The lower ball bearing of a turbo pump is clamped on the shaft from below, and the same part must carry oil up to it from a felt. Depths run down from the bearing's lower face.
- Bearing inner ring: bore 5 mm, 8.5 mm outside. The outer ring must not be touched.
- Shaft: ground to 5.006 mm down to 1.5 mm, then a thinner neck, then an M4 thread from 3 to 7.5 mm.
- Fixed bush round the part: bore 12 mm, down to 8 mm.
- Oiled felt from 9 to 15 mm, with two tongues reaching in to radius 2.7 mm. They rub on the part as it spins.
- Closed floor at 15 mm; with it removed, the part is tightened from below.
- 90,000 rpm. The part goes on after the rotor has been balanced.
- Foreline vacuum, up to 100 °C.
- Quantity: 300 a year.

Spinning throws oil outward. On a cone that widens upward, outward also means up, so the nut itself is the oil pump. It grows from 5.5 mm across at the bottom to 8 mm at the bearing, over a length of 13 mm. The top face stays within the inner ring's 8.5 mm.

The felt's tongues touch the lowest 4 mm. Spanner flats there would chop at them, so the nut is driven by a 2.5 mm hexagon socket in its end and the cone stays smooth.

A thread alone centres poorly, and this nut is added after balancing. At 2.5 g, each 0.01 mm off centre costs 0.0025 × 9425² × 0.00001 = 2.2 N of shaking force. A pilot bore of 5.02 mm, 2 mm deep, therefore fits over the ground shaft and limits the error to 0.007 mm.

I turn it from stainless 303, which machines cleanly and needs no coating. Pilot and thread are cut in one chucking, and the socket is broached. The wall is at least 1.1 mm.

The model, in build123d:

```python
"""Cone nut. z points up, and the bearing's lower face, where the depths start, is at z = -25."""

from build123d import *

G14, G18 = 13.16, 9.73  # ISO 228 pipe threads
BEARING_Z = -25
NUT_Z = -38
NUT_PILOT = (5.02, 2)
NUT_THREAD = 8.6
NUT_SOCKET = (2.5, 3)
THREAD = {2: (0.4, 1.6), 2.5: (0.45, 2.05), 3: (0.5, 2.5), 4: (0.7, 3.3), 5: (0.8, 4.2), 6: (1, 5), G18: (0.907, 8.8), G14: (1.337, 11.8)}


def holes(places, d, depth=None):
    with Locations(*places):
        Hole(d / 2, depth)


def tapped(places, d, depth):
    pitch, core = THREAD[d]
    holes(places, d, depth)
    holes(places, core, depth + 3 * pitch)


def half_section(points):
    with BuildSketch() as sketch:
        Polygon(*[p[:2] for p in points], align=None)
        for r, z, size in (p for p in points if len(p) == 3):
            (chamfer if size > 0 else fillet)(sketch.vertices().sort_by_distance((r, z))[0], abs(size))
    return Plane.XZ * sketch.face()


CONE_NUT = [(0, NUT_Z), (2.75, NUT_Z), (4, BEARING_Z), (0, BEARING_Z)]


def hex_face(flats, z=0):
    with BuildSketch(Plane.XY.offset(z)) as sketch:
        RegularPolygon(flats / 2, 6, major_radius=False)
    return sketch.sketch.face()


with BuildPart() as part:
    revolve(half_section(CONE_NUT), Axis.Z)
    tapped([Pos(0, 0, BEARING_Z)], 4, NUT_THREAD)
    holes([Pos(0, 0, BEARING_Z)], *NUT_PILOT)
    extrude(hex_face(NUT_SOCKET[0], NUT_Z), NUT_SOCKET[1], mode=Mode.SUBTRACT)  # the cone stays smooth for the wick

result = part.part
```
